The crew of a prank robot pulls its plugs through an opening in the top. Design the flap that covers it. Datum: middle of the hinge line, x to the left, distances forward.

- Hinge: a strip of tape 64 mm long on a support 70 mm long, 11.8 mm above the top.
- Opening: x from −32 to 48, from 12 to 80 mm forward.
- Seats: two edges 2 mm thick at x = −34 and x = 50, from 9 to 71 mm forward, falling at 8°.
- A raised name plate starts 86 mm forward.
- It opens right over by hand, and stays shut by its own weight.
- It should look cut by hand from a carton.

One is needed a year, for dry rooms.

The flap carries only itself, so 1.5 mm card, laser-cut flat, is stiff enough across seats 84 mm apart.

It is 85 mm long. At 8° that reaches 84.2 mm forward, past the opening by 4 mm and short of the name plate by about 1.6 mm at its upper corner. The front edge comes down exactly on the top, since 85 × sin 8° = 11.8 mm. It is 104 mm wide, from x = −46 to 58, so at the front it laps the opening by 14 and 10 mm and gives fingers an edge to lift.

The rear edge is straight for the 70 mm of the hinge support, then steps 9 mm forward on the left. The right side tapers in by 11 mm toward the hinge, and the rear left corner is clipped by 5 × 30 mm. These uneven cuts give the hand-made look, and both seats stay covered.

The model, in build123d:

```python
"""Hatch. The hinge runs along x, at y = 0; forward is -y, and the underside lies at z = 0.

The names below call the sides as seen from the front, so their left is -x, the brief's right.
"""

from build123d import *

TOP_CARD = 1.5
HINGE_LENGTH = 70
HATCH_LENGTH, HATCH_SIDES = 85, (-46, 58)  # the flap, measured from the middle of its hinge
HATCH_LEFT_CLIP, HATCH_RIGHT_CLIP, HATCH_STEP = 62, (5, 30), 9  # its corners are clipped, and its rear edge steps forward beside the hinge

(left, right), end, (clip_x, clip_y) = HATCH_SIDES, HINGE_LENGTH / 2, HATCH_RIGHT_CLIP
with BuildPart() as part:
    with BuildSketch():
        Polygon((left, -HATCH_LENGTH), (right, -HATCH_LENGTH), (right, -HATCH_STEP - clip_y), (right - clip_x, -HATCH_STEP),
                (end, -HATCH_STEP), (end, 0), (-end, 0), (left, -HATCH_LEFT_CLIP), align=None)
    extrude(amount=TOP_CARD)

result = part.part
```
